Datum for this pinion is the underside of its teeth. It drives an indexing table's gear of 95 teeth, normal module 0.8, pressure angle 20°, right-hand helix 11.29°, at 46.5 mm centres. The gear's face runs from height 0.5 to 9.5, and the reduction is 5:1.

Below, the pinion is carried by a shaft with a 10 mm bore, JS5, open from −1.8 down to −13.5. The shaft is 15 mm outside there, inside a bearing. A washer, 20 mm across and 1.5 mm thick, lies directly under the teeth and has to be clamped against the bearing's inner ring. An M4 screw comes up the bore as far as −6.4 to hold the pinion down.

Torque is 4 N m at 2,000 rpm, 8 at peak, in both directions. The room above is 19 mm across, up to height 10. Required: 1,200 a year.

The reduction fixes 19 teeth, left-hand, on a 15.5 mm pitch diameter. They are 9.5 mm wide, so they cover the whole gear face.

The tooth force is 516 N at the rating and twice that at peak. The steel is 16MnCr5, hobbed and case-hardened on the teeth, with the flanks ground last. The tooth roots are 13.5 mm across, well outside the 10 mm shank, so the hob runs off freely.

The shank is 13 mm long and 10.025 mm across, a press fit of 0.025 mm. Over 10.2 mm of contact that gives about 130 MPa and, at a friction of 0.1, some 21 N m. It holds at any angle, so no key or cross pin has to be lined up with the teeth. The shank is ground true to the pitch line; a small undercut under the teeth lets the wheel run out and the washer seat flat. An M4 thread 8 mm deep in its end takes the screw.

The model, in CadQuery:

```python
"""Pinion. Origin under the teeth; the shank is pressed into the input shaft."""

import math
import cadquery as cq

LEAD_IN = 0.5  # chamfer at seats and spigots
MOUTH = 0.2  # chamfer at the mouth of a hole
DRILL_POINT = 140
PITCH = {2: 0.4, 2.5: 0.45, 3: 0.5, 4: 0.7, 5: 0.8, 8: 1.25}
CENTRES = 46.5  # from the table's axis to the input's
MODULE, PRESSURE_ANGLE = 0.8, 20
PINION_TEETH, GEAR_TEETH = 19, 95
HELIX = math.degrees(math.acos(MODULE * (PINION_TEETH + GEAR_TEETH) / (2 * CENTRES)))  # gear right hand, pinion left
PINION_PITCH_D = 2 * CENTRES * PINION_TEETH / (PINION_TEETH + GEAR_TEETH)
PINION_W = 9.5
THINNING = 0.02 * MODULE  # off each tooth
UNDERCUT_W, UNDERCUT = 1, 0.3  # run-out of the grinding wheel
SHANK_D, SHANK_L = 10, 13  # the pinion is a piece of its own, so that the hob can run out
SHANK_PRESS = 0.025  # carries the torque at any angle, and swells the upper journal tight in its bearing
DRAW_M = 4
DRAW_DEPTHS = (8, 9.5)


def polar(radius, angle):
    return radius * math.cos(math.radians(angle)), radius * math.sin(math.radians(angle))


def twist(pitch_d, width):
    """Degrees that a tooth winds over that width."""
    return math.degrees(2 * width * math.tan(math.radians(HELIX)) / pitch_d)


def turned(profile):
    """A solid of revolution about Z from (radius, height) corners."""
    return cq.Workplane("XZ").polyline(profile).close().revolve(360, (0, 0, 0), (0, 1, 0))


def drill_tip(d):
    return d / 2 / math.tan(math.radians(DRILL_POINT / 2))


def tap_drill(m):
    return round(m - PITCH[m] + 0.001, 1) if m > 2.5 else m - PITCH[m]


def tapped(m, depths, mouth=MOUTH):
    """The room of a blind thread below z = 0: countersink, thread, core hole and drill point."""
    (thread, drill), core = depths, tap_drill(m)
    return turned([(0, 0), (m / 2 + mouth, 0), (m / 2, -mouth), (m / 2, -thread), (core / 2, -thread), (core / 2, -drill), (0, -drill - drill_tip(core))])


def toothed(teeth, pitch_d, width, hand):
    """A helical involute wheel on z = 0, with a tooth on +X at its underside."""
    r = pitch_d / 2
    transverse = math.atan(math.tan(math.radians(PRESSURE_ANGLE)) / math.cos(math.radians(HELIX)))
    base, tip, root = r * math.cos(transverse), r + MODULE, r - 1.25 * MODULE
    form = max(base, r - MODULE)

    def half_tooth(radius):
        angle = math.acos(min(base / radius, 1))
        return math.degrees(math.pi / (2 * teeth) - THINNING / pitch_d + math.tan(transverse) - transverse - math.tan(angle) + angle)

    radii = [form + (tip - form) * (k / 4) ** 1.3 for k in range(5)]
    outline = cq.Workplane("XY").moveTo(*polar(form, -half_tooth(form)))
    for k in range(teeth):
        at, step = 360 * k / teeth, 360 / teeth
        rising = [polar(radius, at - half_tooth(radius)) for radius in radii]
        falling = [polar(radius, at + half_tooth(radius)) for radius in reversed(radii)]
        outline = (
            outline.spline(rising[1:], includeCurrent=True)
            .threePointArc(polar(tip, at), falling[0])
            .spline(falling[1:], includeCurrent=True)
            .threePointArc(polar(root, at + step / 2), polar(form, at + step - half_tooth(form)))
        )
    return outline.close().twistExtrude(width, hand * twist(pitch_d, width))


shank = (SHANK_D + SHANK_PRESS) / 2
thread = tapped(DRAW_M, DRAW_DEPTHS).rotate((0, 0, 0), (1, 0, 0), 180).translate((0, 0, -SHANK_L))

result = (
    toothed(PINION_TEETH, PINION_PITCH_D, PINION_W, -1)
    .union(turned([
        (0, -SHANK_L), (shank - LEAD_IN, -SHANK_L), (shank, LEAD_IN - SHANK_L), (shank, -UNDERCUT_W),
        (shank - UNDERCUT, -UNDERCUT_W), (shank - UNDERCUT, 0), (0, 0),
    ]))
    .cut(thread)
)
```
